When a 10 kV cable is taken out of service, a steel blade swings up from below and must make contact with its lug. Design the fixed contact that receives the blade.

It hangs under the lug, which is 26 mm wide and lies flat; its underside is the datum. An M10 bolt comes down through the lug, with a nut 16 mm across flats, and ends 12 mm below the datum. The blade is 5 mm thick and 30 mm deep, and comes to rest with its middle 35 mm down. It may arrive 0.5 mm off centre, but its shaft can slide that far to line up.

Press on both sides with at least 5 N. No load current flows, only back-fed fault current of about 580 A. 900 a year.

A U-shaped spring clip does this in one piece. Phosphor bronze, 0.8 mm, is laser-cut, formed over a mandrel and tinned. It springs and conducts, which steel or soft copper wouldn't do together.

The flat top has an 11 mm hole and is held by the lug's own bolt and nut. The jaws start 24 mm apart, clear of the nut, and close to 3.4 mm at a waist 35 mm down, where the blade's middle rests. The 5 mm blade then bends each jaw by 0.8 mm. Over a 34 mm arm, 26 mm wide, that gives 7 to 8 N and about 100 MPa, so the clip doesn't take a set.

The bend rounds off the waist's corners. Corners set 3.4 mm apart would leave a gap of 4.3 mm, so the blade would bend each jaw by only 0.37 mm and be pressed with about 3.5 N, not the 5 N needed. Each corner therefore lies 0.48 mm further inward, 1.22 mm off the middle instead of 1.7, which brings the gap between the rounded bends to 3.4 mm.

Below the waist the lips flare to 18 mm, which guides the blade in. The jaws then centre it by sliding its shaft.

CAD program (OpenSCAD, mm):

```openscad
// Earthing clip.

$fn = 96;

CLEAR_10 = 11;  // clearance hole for M10
TEE_LUG_Z = 330;
CLIP_T = 0.8;
LUG_T = 3;
LUG_W = 26;
EARTHING_SHAFT_AT = [228, 292];
EARTHING_BLADE = [203, 30, 5];
eps = 0.01;

bend_cut = 0.48;  // the bend rounds this much off each corner of the waist
waist = EARTHING_BLADE[2] / 2 - 0.8 - bend_cut;
depth = TEE_LUG_Z - LUG_T - EARTHING_SHAFT_AT[1];
jaw = [[-9, -depth - 12], [-waist, -depth], [-12, -16], [-12, -CLIP_T]];

function unit(v) = v / norm(v);

// The arc of radius r that rounds corner p between its neighbours a and b.
function arc(a, p, b, r) =
    let (
        u = unit(a - p),
        v = unit(b - p),
        half = acos(u * v) / 2,
        centre = p + unit(u + v) * r / sin(half),
        start = p + u * r / tan(half) - centre,
        from = atan2(start.y, start.x),
        sweep = sign(cross(p - a, b - p)) * (180 - 2 * half),
        steps = max(2, ceil($fn * abs(sweep) / 360))
    )
    [for (i = [0:steps]) centre + r * [cos(from + sweep * i / steps), sin(from + sweep * i / steps)]];

// A polygon; the third number rounds that corner, 0 leaves it sharp.
module outline(corners) {
    n = len(corners);
    xy = [for (c = corners) [c[0], c[1]]];
    polygon([
        for (i = [0:n - 1])
            each corners[i][2] > 0
                ? arc(xy[(i + n - 1) % n], xy[i], xy[(i + 1) % n], corners[i][2])
                : [xy[i]]
    ]);
}

// The section of a bent sheet: line runs along one face, the metal lies to its left, r is the inside radius.
module folded(line, t, r) {
    last = len(line) - 1;
    ways = [for (i = [0:last - 1]) unit(line[i + 1] - line[i])];
    face = [
        for (i = [0:last])
            let (turn = cross(ways[max(i - 1, 0)], ways[min(i, last - 1)]))
            [line[i].x, line[i].y, abs(turn) < 1e-6 ? 0 : turn > 0 ? r + t : r]
    ];
    back = [
        for (i = [last:-1:0])
            let (
                a = ways[max(i - 1, 0)],
                b = ways[min(i, last - 1)],
                turn = cross(a, b),
                other = line[i] + [-a.y - b.y, a.x + b.x] * t / (1 + a * b)
            )
            [other.x, other.y, abs(turn) < 1e-6 ? 0 : turn > 0 ? r : r + t]
    ];
    outline(concat(face, back));
}

// drawn free; the rounded waist is 3.4 wide, so the blade bends each jaw by 0.8, for 7 to 8 N
module clip() {
    other_jaw = [for (i = [len(jaw) - 1:-1:0]) [-jaw[i].x, jaw[i].y]];
    difference() {
        rotate([90, 0, 90])
            linear_extrude(height = LUG_W, center = true)
                folded(concat(jaw, other_jaw), CLIP_T, 2);
        translate([0, 0, -CLIP_T - eps])
            cylinder(d = CLEAR_10, h = CLIP_T + 2 * eps);
    }
}

clip();
```
